A tall air cylinder stands beside the door of a wash cabinet and lifts it. Its foot is bolted down; its head needs a tie to the door's guide. Sizes count from the cylinder's axis and its head face.

- Cylinder: ISO 15552, bore 50. Collar 40 mm, standing above the face; M8 threads on a 46.5 mm square. It is put in sideways, from the side away from the door, after guide and tie stand.
- Guide: a channel of 3 mm stainless 304, its flanges 30 mm deep and turned away from the cylinder. Its web is 76 mm wide, with edges rounded to a radius of 6 mm, and its face is 94 mm from the axis. A slit for the lifting arm, 12 mm wide, parts the web from the top down to 161 mm below the head face.
- Door post: 2 mm sheet below the tie, its top edge 51 mm below the head face, its front face 40 mm in front of the axis.
- A lifting arm, 8 mm thick and in line with the axis, travels up and down between the guide and a line 51 mm from the axis.
- Load: friction at the rod's floating end, 0.2 × 1,178 = 236 N, acts 1,162 mm above the head, with the foot 1,231 mm below it. The head needs 236 × 2,393 / 1,231 = 459 N in any level direction.
- Damp surroundings; 40 a year.

Because the cylinder arrives from the side, the seat for its collar can't be a closed hole. It is a 41 mm opening that runs out to the outer edge. That leaves plate over only two of the four head threads, the pair nearer the door, and two M8 screws hold the head.

The bracket is 4 mm stainless 304, laser-cut and folded once, then welded to the guide. A large cut-out lets the lifting arm pass, 8 mm from its flat side and 15 mm from its edge. What remains beside it is a strip 28 mm wide. A sideways pull at the axis bends this strip at the guide: 459 × 94 / (4 × 28² / 6) = about 83 MPa, without counting the flange.

The strip is welded to one side of the slit, where the guide is only an open angle of 3 mm sheet, and easily twisted. But the cylinder, screwed down at its foot and to the bracket at its head, keeps the bracket from turning. As an aluminium tube of 53 mm mean diameter and 3 mm wall, it turns by 459 × 94 × 1,231 / (26,000 × π × 53³ × 3 / 4) = 0.0058 rad, even if it takes the whole twist alone. The angle, 110 mm long from the fold down to the slit's end, is twisted no further: 77,000 × 3 × 0.0058 / 110 = about 12 MPa in shear, against the 120 MPa or so at which 304 yields.

Up and down, such a strip would be limp, so the front edge is folded down to an overall depth of 55 mm. The fold has to clear the cylinder's head, 65 mm square, so its end meets the guide at the rounded edge. Cut level with the strip, it would stand 1.5 mm off at the inner face, so below the bend it runs 1 mm further. That leaves the weld a gap of 0.5 mm there, and up to 1.5 mm only at the bend itself. The screw hole beside the fold lies close to the bend and is drilled after folding, so that it stays round.

The part in OpenSCAD (millimetres):

```openscad
// Far head bracket.

$fn = 96;

eps = 0.01;
SIDES = [-1, 1];  // front, back
POST_Z = 1850;
POST_T = 2;
DOOR_X = 38;
DOOR_STROKE = 1125;
GUIDE_Y = 844;
CYLINDER_Y = 938;
CYLINDER_Z = 670;
CYLINDER_TG = 46.5;
CYLINDER_L = DOOR_STROKE + 106;
CYLINDER_TOP = CYLINDER_Z + CYLINDER_L;

function arc(centre, r, from, to, steps = 24) =
    [for (i = [0 : steps]) let (a = from + (to - from) * i / steps)
        centre + r * [cos(a), sin(a)]];

// The section of bent sheet: a flange to the right and one down from the corner, the bend has an inner radius of t.
module folded(corner, right, bottom, t) {
    centre = corner + [2 * t, -2 * t];
    polygon(concat(
        [[right, corner.y]],
        arc(centre, 2 * t, 90, 180),
        [[corner.x, bottom], [corner.x + t, bottom]],
        arc(centre, t, 180, 90),
        [[right, corner.y - t]]
    ));
}

// A box over a span of each axis.
module block(x, y, z) {
    translate([x[0], y[0], z[0]])
        cube([x[1] - x[0], y[1] - y[0], z[1] - z[0]]);
}

// A hole through the top flange.
module hole(d, spot) {
    translate([spot.x, spot.y, -eps])
        cylinder(d = d, h = 4 + 2 * eps);
}

// Ties the cylinder's head to the guide; the cylinder's collar enters from the side.
module near_head_bracket() {
    inner = CYLINDER_Y - GUIDE_Y;
    outer = -8;
    front = -DOOR_X - POST_T;
    bottom = POST_Z - CYLINDER_TOP;

    difference() {
        translate([0, inner, 0])
            rotate([90, 0, 0])
                linear_extrude(inner - outer)
                    folded([front, 4], 34, bottom, 4);

        translate([front - eps, 0, 0])
            rotate([90, 0, 90])
                linear_extrude(-front + eps)
                    polygon([
                        [outer, -22], [40, bottom], [40, bottom - eps],
                        [outer - eps, bottom - eps], [outer - eps, -22]
                    ]);

        block([-12, 34 + eps], [36, inner + eps], [-eps, 4 + eps]);  // way of the lifting arm
        hole(41, [0, 0]);
        block([-20.5, 20.5], [outer - eps, 0], [-eps, 4 + eps]);
        for (s = SIDES)
            hole(9, [s * CYLINDER_TG / 2, CYLINDER_TG / 2]);
    }

    // Below the bend, the fold runs on toward the guide's rounded edge.
    block([front, front + 4], [inner - eps, inner + 1], [bottom, -4]);
}

mirror([0, 1, 0]) near_head_bracket();
```
